The cable cabinet of an outdoor transformer has two hinged doors. A post at each front corner carries one door and joins the side panel to the sill and header. Sizes are in mm from the cabinet's outer front corner.

- Height 1,728. The side panel's front edge meets the post from behind, at the outer edge.
- The door opening begins 40 in from the side.
- Three hinge leaves, 30 high, lie on the front and cover 24 beside the opening. Their tops are 350, 900 and 1,450 above the pad.
- The door's edge is 20 deep. Behind it a weather stop, from 20 to 45 deep, is fixed to the post's opening side.
- Sill and header butt against that same side.
- Wind on an open door puts up to 800 N on the lowest hinge.
- Rain, sun and −25 to 40 °C.
- 600 a year, one pattern for both corners.

A corner post for this cabinet needs two faces: one to the front for the hinges, and one along the opening for sill, header and weather stop. That is an angle, so it is laser-cut from 2 mm DC01 and folded once, over the full height of 1,728 mm.

The front face is 40 mm wide. The hinge leaves take 24 mm of it, and 16 mm remain to the corner, where the side panel is welded on.

The return runs 50 mm back into the cabinet. The weather stop ends 45 mm back, so there are 5 mm left for its weld. The return also turns the hinge face into an angle section, which resists the hinge's pull far better than a flat strip.

There are no holes, as everything on the post is welded. It is the same from either end, so turning it over makes the other corner.

CAD program (OpenSCAD, mm):

```openscad
// Jamb. The origin is halfway up the cabinet's outer front corner, 864 above the pad; x runs back into the cabinet, and y from the side toward the opening.

$fn = 96;

SHEET_T = 2;
ROOF_Z = 1730;
CAB_H = ROOF_Z - SHEET_T;
JAMB_W = 40;
JAMB_D = 50;

// Points of an arc about c, from angle a to angle b.
function arc(c, r, a, b) =
    let (n = ceil($fn * abs(b - a) / 360))
    [for (i = [0:n]) let (w = a + (b - a) * i / n) c + r * [cos(w), sin(w)]];

// The section of a sheet bent square once; the inside radius is r, or one thickness.
module folded(face, depth, t, r = undef) {
    inside = is_undef(r) ? t : r;
    outside = inside + t;
    bend = [outside, face - outside];

    polygon(concat(
        [[0, 0]],
        arc(bend, outside, 180, 90),
        [[depth, face], [depth, face - t]],
        arc(bend, inside, 90, 180),
        [[t, 0]]
    ));
}

linear_extrude(height = CAB_H, center = true)
    folded(JAMB_W, JAMB_D, SHEET_T);
```
